At a palletizing robot's elbow, a rocking link passes the levelling pull from one rod to another, so that the tool stays level while both arms move. With the elbow axis and the arm's middle plane as datum, it runs on two roller bearings, 95 mm outside and together 92 mm wide from 266 mm out, behind a 95 mm cap that goes in 22 mm from the outer side; the lower rod's stud sits 440 mm away at 155° with its collar face at 415 mm, and the upper rod's stud 385 mm away at 42°, facing the arm, with its collar face at 255 mm. Each stud has a 40 mm pilot and an M24 thread, the rods pull and push with up to 10 and 15 kN, the pins must lie true within 0.1 mm, and 600 are made a year in a hosed hall.

The two rods pull in planes on either side of the bearings, so the link is twisted as well as bent, and a flat plate would give way sideways. I cast a 13 mm web with a rim 46 mm deep round it. On the side toward the arm, three ribs 14 mm thick run from boss to boss and tie hub and studs together nearer to the upper rod's plane.

Sand casting in ductile iron puts hub, bosses and ribs in one piece, and 600 a year carry the pattern and the core for the hub's bore. The recess opens toward the arm, but as drawn it doesn't yet draw with the pattern: inside it, hub and stud bosses narrow by 0.9 mm a side from the mouth to the web, and would tear the sand. Their draft must be turned there, so that they widen toward the web. The hub is 148 mm across, which leaves about 26 mm of iron round the bearings. Each stud gets a bored pilot seat ahead of its thread, so the pilot and not the thread sets its place within 0.1 mm. Apart from a few drilled holes, only hub, seats and stud faces are machined; the rest is painted.

The part in build123d (millimetres):

```python
"""Triangle."""

import math
from typing import NamedTuple
from build123d import *

REAR_LEVER, REAR_LEVER_ANGLE = 440, 155  # lower levelling loop
FRONT_LEVER, FRONT_LEVER_ANGLE = 385, 42  # upper levelling loop
DRAFT = 1.5
LEAD_IN = 1
BEARING_FIT = 0.04
DRILL_POINT = 118
PITCH = {3: 0.5, 4: 0.7, 5: 0.8, 6: 1, 8: 1.25, 10: 1.5, 12: 1.75, 16: 2, 20: 2.5, 24: 3}
LEFT = Rot(0, 180, 0)  # what stands on the right side, turned to the left
DOWN = Rot(180, 0, 0)


def polar(radius, angle):
    return (radius * math.cos(math.radians(angle)), radius * math.sin(math.radians(angle)))


def level(z):
    return Pos(0, 0, z)


class Holes(NamedTuple):
    """Like holes, sunk from the face whose outward normal is the Z of `at`."""

    at: Location
    d: float
    depth: float
    kind: str = "drill"  # drill, tap, ream, pocket (milled), bore (with a lead-in; H7, but P6 for the bearings)
    spots: list = [(0, 0)]
    through: bool = False
    fine: float = 0
    countersunk: bool = False

    @property
    def pitch(self):
        return self.fine or PITCH[self.d]

    @property
    def drill(self):
        return round({"tap": lambda: self.d - self.pitch + 0.01, "ream": lambda: self.d - 0.3}.get(self.kind, lambda: self.d)(), 1)

    @property
    def drilled(self):
        """How deep the drill's full diameter goes."""
        return self.depth + (1 if self.through else 3 * self.pitch if self.kind == "tap" else 0.5 if self.kind == "ream" else 0)

    @property
    def point(self):
        return self.drill / 2 / math.tan(math.radians(DRILL_POINT / 2))

    def places(self, lift=0):
        return [self.at * Pos(x, y, lift) for x, y in self.spots]


LOWER_ROD_Z = 450
UPPER_ROD_Z = 220
LINK_HUB_R, LINK_FACE, LINK_SHOULDER = 74, 380, 12
LINK_SEATS = (266, 312)  # where the two bearings start
WASHER_T = 5
COLLAR = 9.5
LINK_BEARING = (60, 95, 46)
ROD_BEARING = (40, 62, 41)
STUD_REACH = COLLAR + WASHER_T + ROD_BEARING[2] / 2  # from a boss to the middle of the eye on it
REAR_PIN, FRONT_PIN = polar(REAR_LEVER, REAR_LEVER_ANGLE), polar(FRONT_LEVER, FRONT_LEVER_ANGLE)


def belt(circles):
    """The outline drawn taut, anticlockwise, round circles (x, y, radius); a negative radius is a hollow."""
    runs = []
    for a, b in zip(circles, circles[1:] + circles[:1]):
        step = Vector(b[:2]) - Vector(a[:2])
        out = step.normalized().rotate(Axis.Z, -math.degrees(math.acos((a[2] - b[2]) / step.length)))
        runs.append((Vector(a[:2]) + out * a[2], Vector(b[:2]) + out * b[2]))
    with BuildSketch() as sketch:
        with BuildLine():
            for (start, end), (onward, _) in zip(runs, runs[1:] + runs[:1]):
                Line(start, end)
                if (onward - end).length > 1e-6:
                    TangentArc(end, onward, tangent=end - start)
        make_face()
    return sketch.sketch


def cornered(corners):
    """A polygon of corners (x, y) or, rounded, (x, y, radius)."""
    area = sum(a[0] * b[1] - a[1] * b[0] for a, b in zip(corners, corners[1:] + corners[:1]))
    with BuildSketch() as sketch:
        Polygon(*[c[:2] for c in corners[:: 1 if area > 0 else -1]], align=None)
        for x, y, radius in (c for c in corners if len(c) == 3):
            fillet(sketch.vertices().sort_by_distance((x, y, 0))[0], radius)
    return sketch.sketch


def slab(outline, z0, z1, edge=0, draft=0, near_edge=0):
    """The outline drawn out from z0 to z1, narrowing by the draft, with rounded edges at z1 and z0."""
    with BuildPart() as part:
        extrude(level(z0) * outline, abs(z1 - z0), dir=(0, 0, z1 - z0)) if not draft else extrude(level(z0) * (outline.face() if z1 > z0 else -outline.face()), abs(z1 - z0), taper=draft)
        for z, radius in ((z1, edge), (z0, near_edge)):
            if radius:
                fillet(part.edges().filter_by_position(Axis.Z, z - 0.2, z + 0.2), radius)
    return part.part


def spun(profile):
    """A profile of corners (radius, z), turned about Z."""
    with BuildPart() as part:
        revolve(Plane.XZ * cornered(profile), Axis.Z)
    return part.part


def ring(bore, outside, z0, z1):
    return spun([(bore / 2, z0), (outside / 2, z0), (outside / 2, z1), (bore / 2, z1)])


def boss(radius, z0, z1, edge=5, stock=0, draft=DRAFT):
    """A cast boss with draft and, unless its edge is 0, a rounded edge; stock is what the mill takes off its face."""
    top = radius - abs(z1 - z0) * math.tan(math.radians(draft))
    over = z1 + math.copysign(stock, z1 - z0)
    return spun([(0, z0), (radius, z0), (top, z1, edge) if edge else (top, z1), *([(top - edge - 1, z1), (top - edge - 2, over)] if stock else []), (0, over)])


def cut(*shapes):
    add([solid for shape in shapes for solid in (shape if isinstance(shape, list) else [shape])], mode=Mode.SUBTRACT)


def sink(*groups):
    """Cuts groups of holes into the piece that is being built."""
    tools = []
    for holes in groups:
        r, depth = holes.d / 2, holes.depth + holes.through
        mouth = [(0, 2), (r + LEAD_IN, 2), (r + LEAD_IN, 0), (r, -LEAD_IN)] if holes.kind == "bore" else [(0, 2), (r, 2)]
        if holes.countersunk:
            mouth = [(0, 2), (r + LEAD_IN + 2, 2), (r, -LEAD_IN)]
        if holes.through or holes.kind in ("bore", "pocket"):
            floor = [(r, -depth), (0, -depth)]
        else:
            wall = [(r, -depth), (holes.drill / 2, -depth), (holes.drill / 2, -holes.drilled)] if holes.kind == "tap" else [(r, -holes.drilled)]
            floor = [*wall, (0, -holes.drilled - holes.point)]
        tool = spun(mouth + floor)
        tools += [place * tool for place in holes.places()]
    if tools:
        cut(tools)


def stud_seat(at, through=0):
    """Pilot bore and M24 thread for a rod stud."""
    thread = Holes(at * level(-through) * DOWN, 24, through - 13, "tap", through=True, countersunk=True) if through else Holes(at * level(-13), 24, 35, "tap")
    return [Holes(at, ROD_BEARING[0], 13, "bore"), thread]


def link_seat(at, seat):
    """The bore of a hub on the end of an elbow shaft."""
    return [Holes(at * level(LINK_FACE), LINK_BEARING[1] - BEARING_FIT, LINK_FACE - seat, "bore"), Holes(at * level(seat - LINK_SHOULDER) * DOWN, 84, LINK_SHOULDER, "pocket", through=True)]


TRIANGLE_Z, TRIANGLE_WEB = (322, 368), 13
RIB_T, RIB_ROUND = 14, 4  # the rods pull beside the web, so ribs on its inside tie the three bosses together
RIB_HIGH, RIB_LOW = 270, 326  # levels of their crests
RIB_CRESTS = [(0, 0, RIB_HIGH), (*FRONT_PIN, RIB_HIGH), (*REAR_PIN, RIB_LOW)]
TRIANGLE_CORNERS = [(0, 0, LINK_HUB_R - 6), (520, -255, -500), (*FRONT_PIN, 42), (*REAR_PIN, 42), (-370, -440, -500)]
TRIANGLE_SEATS = [Pos(*REAR_PIN, LOWER_ROD_Z - STUD_REACH), Pos(*FRONT_PIN, UPPER_ROD_Z + STUD_REACH) * LEFT]
TRIANGLE_HOLES = [
    *link_seat(Location(), LINK_SEATS[0]), *stud_seat(TRIANGLE_SEATS[0]), *stud_seat(TRIANGLE_SEATS[1]),
    Holes(level(TRIANGLE_Z[1]), 8, TRIANGLE_WEB, spots=[(-200, 130), (0, 120), (140, 180)], through=True)]  # clamping holes


def triangle_rib(start, end):
    """A rib with draft, whose rounded crest runs from start to end."""
    run, root = Vector(end) - Vector(start), TRIANGLE_Z[1] - TRIANGLE_WEB / 2
    height = 2 * (root - min(start[2], end[2]))
    foot = RIB_T / 2 + height * math.tan(math.radians(DRAFT))
    with BuildPart() as rib:
        with BuildSketch(Plane(start, Vector(0, 0, 1).cross(run), run)):
            add(cornered([(-RIB_T / 2, 0, RIB_ROUND), (RIB_T / 2, 0, RIB_ROUND), (foot, height), (-foot, height)]))
        extrude(amount=run.length)
        split(bisect_by=Plane.XY.offset(root), keep=Keep.BOTTOM)
    return rib.part


def triangle_blank(stock=0):
    inner, outer = TRIANGLE_Z
    with BuildPart() as triangle:
        add(slab(belt(TRIANGLE_CORNERS), inner, outer, 12, DRAFT))
        cut(slab(belt([(x, y, r - 16) for x, y, r in TRIANGLE_CORNERS]), inner - 1, outer - TRIANGLE_WEB, 6, 2 * DRAFT))  # ribbed on the inside
        cut(*(slab(belt([(*a, 9), (*b, 9)]), outer + 1, outer - 5, draft=25) for a, b in (((-320, 196), (-170, 212)), ((70, 237), (200, 251)))))
        for spot, radius, low, high in (((0, 0), LINK_HUB_R, LINK_SEATS[0] - LINK_SHOULDER, LINK_FACE), (REAR_PIN, 48, inner - 8, TRIANGLE_SEATS[0].position.Z), (FRONT_PIN, 48, TRIANGLE_SEATS[1].position.Z, outer + 8)):
            add(Pos(spot) * (boss(radius, inner, high, 6, stock * (spot != FRONT_PIN)) + boss(radius, inner, low, 6, stock * (spot == FRONT_PIN))))
        add([triangle_rib(start, end) for start, end in zip(RIB_CRESTS, RIB_CRESTS[1:] + RIB_CRESTS[:1])])
        fillet(triangle.edges(Select.NEW), RIB_ROUND)
        cut(Pos(FRONT_PIN) * boss(26, outer + 10, outer - 42, 6), Pos(REAR_PIN) * boss(26, inner - 10, inner + 21, 6))
        cut(ring(0, 76, inner - 80, outer + 40))
    return triangle.part


with BuildPart() as triangle:
    add(triangle_blank())
    sink(*TRIANGLE_HOLES)

result = triangle.part
```
